- Sits in the joint between an extruder's die plate and its die. It stops the melt's swirl, lines the die up with the die plate, and seals the joint.
- Recess in the die plate: 24 mm across, 3 deep. Recess in the die: 24.2 across, 3 deep.
- On both sides the 12 mm melt way opens to 16 mm at the recess floor.
- Four M8 screws pull the two flanges together. The sealing force must go through this piece, not through the flanges.
- Melt at 220 °C and up to 200 bar, which may act on one side only if the piece clogs. The pressure can then climb to 350 bar, where a rupture disc in the die plate opens.
- Lifted out and cleaned between recipes.
- 12 a year, plus spares.

The two recesses are 6 mm deep together, so I make the plate 6.2 thick. The flanges then stay 0.2 apart and the screws squeeze only the rim, which is the seal. At 23.96 across it is a close fit in the die plate and looser in the die, so it centres both without jamming.

Seven 3.5 mm holes, one in the middle and six on a 12.5 circle, just reach the edge of the 16 mm mouth, so no full ring of shelf is left outside them. Between them six small flats remain at the edge, up to 2.3 mm from the nearest hole, where melt can sit until the plate is cleaned. The webs are 2.75. If every hole clogs and the pressure climbs to 350 bar, shear through the ring of holes is about 38 MPa. Bending is worse: a plain 16 mm disc resting on its edge would see 72 MPa, and the holes leave 2.75/6.25 of the section, which makes about 165. Even unhardened, 420 yields only at about 300 at this heat, so the plate holds.

It is turned from 420 bar, which can be hardened against nicks in the sealing rim, and then drilled. Both edges are chamfered 0.5 so that it drops in easily.

CAD program (FreeCAD, mm):

```python
"""Breaker plate. It takes the swirl out of the melt, centres the die and lifts out for cleaning. The die's flange screws nip its rim, which is the joint's seal."""

import math
import FreeCAD as App
import Part
from FreeCAD import Vector

BREAKER_D = 24
BREAKER_DEPTH = 3
BREAKER_NIP = 0.2
BREAKER_HOLE = 3.5
BREAKER_CIRCLE = 12.5
BREAKER_T = 2 * BREAKER_DEPTH + BREAKER_NIP
SPIGOT_PLAY = 0.04


def polar(radius, angle):
    return radius * math.cos(math.radians(angle)), radius * math.sin(math.radians(angle))


def shaft(diameter, start, end, lead=0.5):
    """A shaft along Z with chamfered ends."""
    body = Part.makeCylinder(diameter / 2, end - start, Vector(0, 0, start))
    return body.makeChamfer(lead, [e for e in body.Edges if isinstance(e.Curve, Part.Circle)])


BREAKER_HOLES = [(0, 0), *[polar(BREAKER_CIRCLE / 2, 60 * k) for k in range(6)]]

plate = shaft(BREAKER_D - SPIGOT_PLAY, -BREAKER_T / 2, BREAKER_T / 2)
holes = [Part.makeCylinder(BREAKER_HOLE / 2, BREAKER_T, Vector(x, y, -BREAKER_T / 2)) for x, y in BREAKER_HOLES]

result = plate.cut(holes)
Part.show(result)
```
